- Joins two folding blades to the rotor shaft of a small drone.
- Datum: shaft axis, z = 0 at the top face of the upper bush.
- Shaft: ø2, top at z 4.1, with a ø1.25 cross hole at z 2.1 for a 1.2 × 6 screw. The hub must come off with a screwdriver.
- Fixed parts below: bush flange ø5, a tube ø6.3 up to z −0.5, a roof at z −2.
- Blades: roots ø7.8 × 2.8 with a ø3.6 hole, 7.5 either side of the axis. They swing freely and are kept on by a plate above with three 1.4 × 5 screws, one on the axis and one on each pivot.
- Load: about 13 N outward from each blade at 7,900 rpm, and 8.2 mN·m of torque.
- 400,000 a year.

Torque has to pass from a 2 mm shaft that can be taken apart again, and a press fit in plastic would loosen after a few removals. So the bore is 2.03 mm, and a cross screw through hub and shaft carries the torque: 8.2 / 2 = 4 N at each side of the shaft. The screw's head sits in a well; its shank passes a clearance hole and bites in a 1.0 mm pilot on the far side.

The hub is moulded in ABS. A bar 23.4 × 8.4 × 1.6 mm carries three posts of 3.4 mm, all 3.0 mm high. The outer two are the blade pivots; with roots 2.8 mm thick, the plate rests on the posts and leaves the blades 0.2 mm of play. At 13 N a pivot standing alone would see 13 × 1.5 / 3.8 = 5 MPa.

A thin skirt surrounds the upper bush and ends 0.7 mm above the roof. The cross hole can't be drawn with the rest, so it takes two slides.

CAD program (FreeCAD, mm):

```python
"""Rotor hub. The brief's z = 0, the top face of the upper bush, is at z = 30.5 here."""

import math
import FreeCAD as App
import Part
from FreeCAD import Vector

DRAFT = 1
POD_PILOT = 1.1
POD_BOSS = 2.9
HUB_PILOT = 1.0
HUB_CLEAR = 1.25
HUB_WELL = 2.6
SHAFT_D = 2
SHAFT_TOP = 34.6
CROSS_Z, CROSS_SEAT = 32.6, 2.5  # the hub's screw passes through the shaft
BUSH_FLANGE = (5, 0.5)
TUBE_Z = (6, 30)
HUB_PLAY = 0.03
BLADE_PIVOT = 7.5
HUB_W = 8.4
NECK_D = 10.5
NECK_Z = 29.2
BAR_Z = (34.8, 36.4)
PLATE_Z = 39.4
PIVOT_D = 3.4


def tan(degrees):
    return math.tan(math.radians(degrees))


def stadium(x0, x1, r, z):
    return Part.Wire([
        Part.LineSegment(Vector(x0, -r, z), Vector(x1, -r, z)).toShape(),
        Part.Arc(Vector(x1, -r, z), Vector(x1 + r, 0, z), Vector(x1, r, z)).toShape(),
        Part.LineSegment(Vector(x1, r, z), Vector(x0, r, z)).toShape(),
        Part.Arc(Vector(x0, r, z), Vector(x0 - r, 0, z), Vector(x0, -r, z)).toShape(),
    ])


def peg(at, z0, z1, d, draft=0.6):
    """A boss or a core pin that grows from z0 and is d across at its free end z1."""
    base, way, high = Vector(at[0], at[1], z0), Vector(0, 0, z1 - z0), abs(z1 - z0)
    if draft:
        return Part.makeCone(d / 2 + high * tan(draft), d / 2, high, base, way)
    return Part.makeCylinder(d / 2, high, base, way)


def rib(end, z0, z1, thick=0.9):
    """A rib from the axis to y = end that grows from z0 and is so thick at its free edge z1."""
    wires = []
    for z in (z0, z1):
        grow = abs(z1 - z) * tan(0.6)
        x, y0, y1 = thick / 2 + grow, min(0, end) - grow, max(0, end) + grow
        wires.append(Part.makePolygon([Vector(x, y0, z), Vector(x, y1, z), Vector(-x, y1, z), Vector(-x, y0, z), Vector(x, y0, z)]))
    return Part.makeLoft(wires, True, True)


def turned(profile):
    """A solid of revolution about z through (radius, z) points."""
    points = [Vector(r, 0, z) for r, z in profile]
    face = Part.Face(Part.makePolygon(points + points[:1]))
    return face.revolve(Vector(0, 0, 0), Vector(0, 0, 1), 360)


HUB_SCREWS = [(x, 0) for x in (-BLADE_PIVOT, 0, BLADE_PIVOT)]


def cross_holes(reach=NECK_D):
    """The well and the clearance hole of the hub's screw, and its pilot hole beyond the shaft."""
    return [
        Part.makeCylinder(HUB_CLEAR / 2, CROSS_SEAT, Vector(0, 0, CROSS_Z), Vector(0, 1, 0)),
        Part.makeCylinder(HUB_WELL / 2, reach - CROSS_SEAT, Vector(0, CROSS_SEAT, CROSS_Z), Vector(0, 1, 0)),
        Part.makeCylinder(HUB_PILOT / 2, reach, Vector(0, 0, CROSS_Z), Vector(0, -1, 0)),
    ]


def hub_bore():
    r, mouth = (SHAFT_D + HUB_PLAY) / 2, TUBE_Z[1] + BUSH_FLANGE[1] + 0.15
    return turned([(0, mouth), (r + 0.25, mouth), (r, mouth + 0.3), (r, SHAFT_TOP), (0, SHAFT_TOP)])


def hub_pilots():
    return [peg(at, PLATE_Z + 1, SHAFT_TOP, POD_PILOT, 0) for at in HUB_SCREWS]


bar = Part.makeLoft([stadium(-BLADE_PIVOT, BLADE_PIVOT, HUB_W / 2 - (z - BAR_Z[0]) * tan(DRAFT), z) for z in BAR_Z], True, True)
hub = bar.multiFuse([peg((0, 0), BAR_Z[0], BAR_Z[0] + 1, NECK_D, 0), peg((0, 0), BAR_Z[0], NECK_Z, NECK_D - 0.2, 1)]).removeSplitter()
hub = hub.cut(peg((0, 0), NECK_Z - 1, BAR_Z[0], NECK_D - 2.1 - 2 * (BAR_Z[0] - NECK_Z) * tan(1), 1))

foot, wall = TUBE_Z[1] + BUSH_FLANGE[1] + 0.15, NECK_D / 2 - 1.1
# the seam of the boss lies inside the wide rib
boss = peg((0, 0), BAR_Z[0], foot, 4.6, 1).rotated(Vector(0, 0, 0), Vector(0, 0, 1), -90)
ribs = [rib(wall, BAR_Z[0], foot, HUB_WELL + 1.8), rib(-wall - 0.3, BAR_Z[0], foot + 0.4, POD_BOSS)]
hub = hub.multiFuse([boss] + ribs).removeSplitter()
hub = hub.multiFuse([peg(at, BAR_Z[1], PLATE_Z, PIVOT_D, 0) for at in HUB_SCREWS]).removeSplitter()
hub = hub.cut(hub_pilots() + [hub_bore()] + cross_holes()).removeSplitter()

result = hub
Part.show(result)
```
